A servo motor's encoder needs an IP65 cover; 50,000 a year. Measure everything from the gasket face of the bracket it closes.

The bracket has a spigot 52.44 mm across and 2 high, and M3 threads at (±26.5, ±13.5). The gasket is 0.8 thick and should be squeezed by about 0.15, however hard the screws are tightened. Inside stands a round encoder of radius 23.9 up to 16.2 high, flattened to 20.9 on the lead side. Its plug reaches 22.6 and the looping cores 25.4. The cores rise beside the flat.

A 7 mm lead leaves sideways, toward +x, at height 8.2, in a rubber bush that wants a 9 mm hole. A 22 × 15 mm plate holds the bush, its long side across the axis, with M2 screws on 17.4 × 10.4 mm. Stay inside a 60 mm square, except at the plate, and within 42 mm of height.

I die-cast the cover in A380 with 2 mm walls, drafted so that it leaves the die, and machine the rim, the screw holes and the plate's pad.

The squeeze is set by metal. Four corner bosses are bored 52.5 mm across and 1.35 deep, and the floor of that bore lands on the spigot, leaving 0.65 mm for the gasket. The same bore centres the cover.

The inside is flattened at 26 mm from the axis. That leaves about 5 mm beside the encoder for the cores, and 5.5 mm of metal behind the pad at 31.5. The plate's M2 holes can then end blind, so no water follows the screws in.

The ceiling lies 27 mm above the gasket face, clear of the core loops, and the whole cover ends at 29. Screw heads sink into pockets that run out to the corners. The end slopes to a rounded rim.

The model, in build123d:

```python
"""Encoder cover.

z = 0 is the cover's machined rim, 0.65 above the bracket's gasket face; z runs toward the closed end, and x toward the lead.
The _AT sizes and BODY_L are depths behind the motor's mounting face, which lies 63 before the gasket face.
"""

from functools import cache
from math import acos, atan2, degrees, hypot, radians, sqrt, tan
from build123d import *

FLANGE = 60
BODY_R = 29.7
TIE_X, TIE_Y = 26.5, 13.5
EAR_R = BODY_R - TIE_X
CHANNEL_Y, CHANNEL_LIP = 9, 10
FRONT_L, STATOR_L, REAR_L, BODY_L = 19.5, 25, 18.5, 92
REAR_AT = FRONT_L + STATOR_L
SEAM_AT = REAR_AT + REAR_L
DRAFT = 1
STOCK = 0.5
CAST_FILLET = 1
LEAD_IN = 0.3
PITCH = {2: 0.4, 2.5: 0.45, 3: 0.5, 4: 0.7}
CLEAR = {2: 2.4, 2.5: 2.9, 3: 3.4}
DRILL_CONE = 20  # slope of a 140 degree point
GASKET_T, SQUEEZE = 0.8, 0.15
SPIGOT_D = 52.5
SPIGOT_H = 2
COVER_AT = SEAM_AT + GASKET_T - SQUEEZE
COVER_L = BODY_L - COVER_AT
COVER_SHRINK, COVER_EDGE, COVER_CROWN = -0.1, 1.8, 2.3
COVER_FLAT_R, COVER_FLAT_X = 22, 19
POCKET_W, POCKET_AT = 5.9, 86.5
COVER_WALL = 2
COVER_BOSS_R = 5
COVER_INSIDE_X = 26
COVER_BORE_DEPTH = SEAM_AT + SPIGOT_H - COVER_AT
PLATE_PAD_X, PLATE_PAD_RUNOUT = 31.5, 2
PLATE_W = 22
PLATE_L = 15
PLATE_CORNER = 1.5
PLATE_AT = 71.2
PLATE_SCREWS = (10.4, 17.4)
PLATE_THREAD = (2, 3.8, 4.4)
ENTRY_D = 9
DOWN = (Align.CENTER, Align.CENTER, Align.MAX)
TIES = [(sx * TIE_X, sy * TIE_Y) for sx in (1, -1) for sy in (1, -1)]


def lean(height, angle):
    return height * tan(radians(angle))


PLATE_HOLES = [(sx * PLATE_SCREWS[0] / 2, sy * PLATE_SCREWS[1] / 2) for sx in (1, -1) for sy in (1, -1)]


def section(points, rounded=(), radius=CAST_FILLET):
    """A half section (r, z) to revolve, with the numbered corners rounded."""
    with BuildSketch(Plane.XZ) as half:
        with BuildLine():
            Polyline(*points, close=True)
        make_face()
        if rounded:
            fillet([half.vertices().sort_by_distance(points[k])[0] for k in rounded], radius)
    return half.sketch


def drafted(outline, start, end, angle):
    """An outline extruded from z = start to z = end; a positive angle narrows it on the way."""
    plane = Plane((0, 0, start), z_dir=(0, 0, end - start))
    with BuildPart() as prisms:
        for face in (Pos(0, 0, start) * outline).faces():
            with BuildPart() as prism:
                extrude(face, amount=abs(end - start), dir=plane.z_dir)
                draft(prism.faces().filter_by(Plane.XY, reverse=True), plane, angle)
    return prisms.part


def creases(part):
    """The edges at which two faces meet at an angle."""
    def sharp(edge):
        normals = [face.normal_at(edge @ 0.5) for face in part.faces() if edge in face.edges()]
        return normals[0].get_angle(normals[-1]) > 2
    return part.edges().filter_by(sharp)


def blind_hole(thread):
    """A tapped hole under z = 0 that ends in the drill's point."""
    size, depth, drilled = thread
    core = (size - PITCH[size]) / 2
    with BuildPart() as hole:
        revolve(section([(0, 0), (size / 2, 0), (size / 2, -depth), (core, -depth), (core, -drilled), (0, -drilled - lean(core, DRILL_CONE))]), Axis.Z)
    return hole.part


def body_outline(grow=0.0, channels=True):
    r = BODY_R + grow
    tangent = degrees(atan2(TIE_Y, TIE_X) + acos((BODY_R - EAR_R) / hypot(TIE_X, TIE_Y)))
    with BuildSketch() as outline:
        with BuildLine():
            crown = CenterArc((0, 0), r, 180 - tangent, 2 * tangent - 180)
            for side in (1, -1):
                ear = CenterArc((side * TIE_X, TIE_Y), EAR_R + grow, 90 - side * (90 - tangent), -side * tangent)
                Line(crown @ (side > 0), ear @ 0)
                if channels:
                    Polyline(ear @ 1, (side * r, CHANNEL_LIP), (side * sqrt(r * r - CHANNEL_Y**2), CHANNEL_Y))
            mirror(about=Plane.XZ)
            for side in (1, -1):
                if channels:
                    x = side * sqrt(r * r - CHANNEL_Y**2)
                    ThreePointArc((x, CHANNEL_Y), (side * r, 0), (x, -CHANNEL_Y))
                else:
                    Line((side * r, TIE_Y), (side * r, -TIE_Y))
        make_face()
    return outline.sketch


def notch_outline(at, angle, width):
    """A round-ended pocket for a screw head, running out toward the angle."""
    with BuildSketch() as notch:
        with Locations(Location(at, angle)):
            SlotCenterPoint((width, 0), (0, 0), width)
    return notch.sketch


def d_outline(r, flat):
    """The encoder's outline: round, with a flat that lets the lead's cores pass."""
    with BuildSketch() as outline:
        Circle(r)
        with Locations((flat, 0)):
            Rectangle(r, 2 * r, align=(Align.MIN, Align.CENTER), mode=Mode.SUBTRACT)
    return outline.sketch


def pad(x, width, length, corner):
    """A raised pad on the leads' side of a casting, with stock on its face at x."""
    with BuildPart() as raised:
        with BuildSketch(mode=Mode.PRIVATE) as foot:
            with Locations((x + STOCK + lean(length, DRAFT) / 2, 0)):
                Rectangle(x - TIE_X + 1, width, align=(Align.MAX, Align.CENTER))
        add(drafted(foot.sketch, -STOCK, length, DRAFT))
        if corner:
            fillet(raised.edges().group_by(Axis.Z)[-1].filter_by(Axis.X), corner)
    return raised.part


def cover_crown():
    """The cover's end: a flat middle that slopes away to the rim."""
    slope = COVER_CROWN / (BODY_R - COVER_FLAT_R)
    top, fall = COVER_L, 2 * COVER_CROWN
    side = COVER_FLAT_X + (BODY_R - COVER_FLAT_X) * 2
    with BuildPart() as crown:
        revolve(section([(0, -2 * STOCK), (COVER_FLAT_R + fall / slope, -2 * STOCK), (COVER_FLAT_R + fall / slope, top - fall), (COVER_FLAT_R, top), (0, top)]), Axis.Z)
        with BuildSketch(Plane.XZ):
            Polygon((-side, -2 * STOCK), (side, -2 * STOCK), (side, top - fall), (COVER_FLAT_X, top), (-COVER_FLAT_X, top), (-side, top - fall), align=None)
        extrude(amount=FLANGE, both=True, mode=Mode.INTERSECT)
    return crown.part


def brow(part):
    """The edges at which the cover's walls meet its end."""
    walls = part.faces().filter_by(lambda f: abs(f.normal_at().Z) < 0.1)
    return ShapeList(e for f in walls for e in f.edges()).filter_by(lambda e: min(v.Z for v in e.vertices()) > COVER_L / 2)


@cache
def cover_casting():
    pad_end = PLATE_AT + PLATE_L / 2 - COVER_AT
    with BuildPart() as casting:
        add(drafted(body_outline(COVER_SHRINK, channels=False), -STOCK, COVER_L + STOCK, DRAFT))
        add(cover_crown(), mode=Mode.INTERSECT)
        fillet(brow(casting.part), COVER_EDGE)

        # Pad for the cable plate, running out aft and blended into the wall
        with BuildPart() as raised:
            add(pad(PLATE_PAD_X, PLATE_W + 1, pad_end + 2 * PLATE_PAD_RUNOUT, 0))
            split(bisect_by=Plane((PLATE_PAD_X, 0, pad_end + STOCK), z_dir=(PLATE_PAD_RUNOUT, 0, PLATE_PAD_X - BODY_R + STOCK)), keep=Keep.BOTTOM)
            ramp = raised.faces().sort_by_distance((PLATE_PAD_X, 0, pad_end + PLATE_PAD_RUNOUT))[0]
            fillet(ramp.edges().sort_by(Axis.Y)[::3], PLATE_CORNER)
        fillet(creases(casting.part).filter_by_position(Axis.X, BODY_R - 1, BODY_R).filter_by_position(Axis.Z, 0, pad_end + 2 * PLATE_PAD_RUNOUT), CAST_FILLET)

        # Inside: a boss down each corner, and a thick wall behind the pad
        with BuildPart(mode=Mode.SUBTRACT) as inside:
            with BuildSketch(mode=Mode.PRIVATE) as room:
                add(d_outline(BODY_R + COVER_SHRINK - COVER_WALL, COVER_INSIDE_X))
                with Locations(*TIES):
                    Circle(COVER_BOSS_R, mode=Mode.SUBTRACT)
                fillet(room.vertices(), 2 * CAST_FILLET)
            add(drafted(room.sketch, -STOCK, COVER_L, 1.5 * DRAFT))
            ceiling = COVER_L - COVER_WALL
            revolve(section([(0, -STOCK), (BODY_R, -STOCK), (BODY_R, ceiling - COVER_CROWN), (COVER_FLAT_X, ceiling), (0, ceiling)]), Axis.Z, mode=Mode.INTERSECT)
            fillet(brow(inside.part), CAST_FILLET)

        # Pockets for the screw heads, with rounded rims
        floor = POCKET_AT - COVER_AT
        for x, y in TIES:
            add(drafted(notch_outline((x, y), degrees(atan2(y, x)), POCKET_W), floor, COVER_L, -1.5 * DRAFT), mode=Mode.SUBTRACT)
        rims = creases(casting.part).filter_by_position(Axis.Z, floor + 0.05, COVER_L)
        fillet(rims.filter_by(lambda e: min(hypot(e.center().X - x, e.center().Y - y) for x, y in TIES) < POCKET_W * 0.7), CAST_FILLET / 2)
    return casting.part


bore = SPIGOT_D / 2
with BuildPart() as cover:
    add(cover_casting())
    # Sealing rim, and the bore across the corner bosses: its floor lands on the spigot and limits the gasket's squeeze
    revolve(section([(0, -STOCK), (FLANGE, -STOCK), (FLANGE, 0), (bore + LEAD_IN, 0), (bore, LEAD_IN), (bore, COVER_BORE_DEPTH), (0, COVER_BORE_DEPTH)]), Axis.Z, mode=Mode.SUBTRACT)
    with Locations(*TIES):
        Hole(CLEAR[3] / 2)
    # Plate pad, the lead's entry and four blind tapped holes
    split(bisect_by=Plane.YZ.offset(PLATE_PAD_X), keep=Keep.BOTTOM)
    with Locations(Plane((PLATE_PAD_X, 0, PLATE_AT - COVER_AT), x_dir=(0, 0, 1), z_dir=(1, 0, 0))):
        Cylinder(ENTRY_D / 2, PLATE_PAD_X - COVER_FLAT_X, align=DOWN, mode=Mode.SUBTRACT)
        with Locations(*PLATE_HOLES):
            add(blind_hole(PLATE_THREAD), mode=Mode.SUBTRACT)

result = cover.part
```
